Small job, 48 a year: a nut that sets the tension of a steel cable in a prosthetic knee and then holds it.

The cable ends in an M5 stud with 8 mm of thread, which cannot turn. The nut sits in a window 11.5 mm wide and 16 mm long and bears on one end wall. A second nut bears on the opposite wall, on the same line. Measured from the window's middle, each wall is at 8 mm and each stud's tip at 2 mm. Tensioning moves that tip by up to 1.5 mm either way. The wall has a 5.2 mm slot for the stud. Behind the window, 4.8 mm from the stud's axis, is a closed floor.

The technician can reach it only from the open side, square to the thread, with a thin tool. The cable is set to 300 N and pulls up to 2.4 kN in a stumble. Sweat-damp air, constant vibration.

No spanner fits round this nut, so it is turned sideways. Two crossed slots, 1.5 mm wide and deep, leave four notches in the free end. A pin in a notch turns the nut a quarter turn at a time, or 0.2 mm of cable.

It is round, 8.5 mm across: that covers the wall on both sides of the 5.2 mm slot and still clears the floor by 0.55 mm. A hexagon would need more room to turn.

The length is 4.5 mm. Two nuts then leave 7 mm between them for the tool, and the stud's thread still fills the whole nut when its tip is 1.5 mm further out. Below the notches 3 mm of full thread remains. At 2.4 kN it shears at roughly 2,400/(π × 5 × 3 × 0.8), or 64 MPa.

Stainless 303 is turned, tapped and parted in one chucking, so the bearing face is square to the thread. Thread lock holds the setting.

The model, in build123d:

```python
"""Cable nut. Turned by a pin in its notches, from the window's open side.

The bearing face lies on z = 0, 8 mm from the window's middle; z runs toward that middle, so the notched end faces it.
"""

from build123d import *

STUD = (5, 16)
CABLE_NUT = (8.5, 4.5)
NUT_NOTCH = 1.5
LOW = (Align.CENTER, Align.CENTER, Align.MIN)

across, high = CABLE_NUT
with BuildPart() as nut:
    Cylinder(across / 2, high, align=LOW)
    Cylinder(STUD[0] / 2, high, align=LOW, mode=Mode.SUBTRACT)  # M5, set with thread lock
    with BuildSketch(Plane.XY.offset(high)):
        with PolarLocations(0, 2, angular_range=180):
            Rectangle(2 * across, NUT_NOTCH)
    extrude(amount=-NUT_NOTCH, mode=Mode.SUBTRACT)

result = nut.part
```
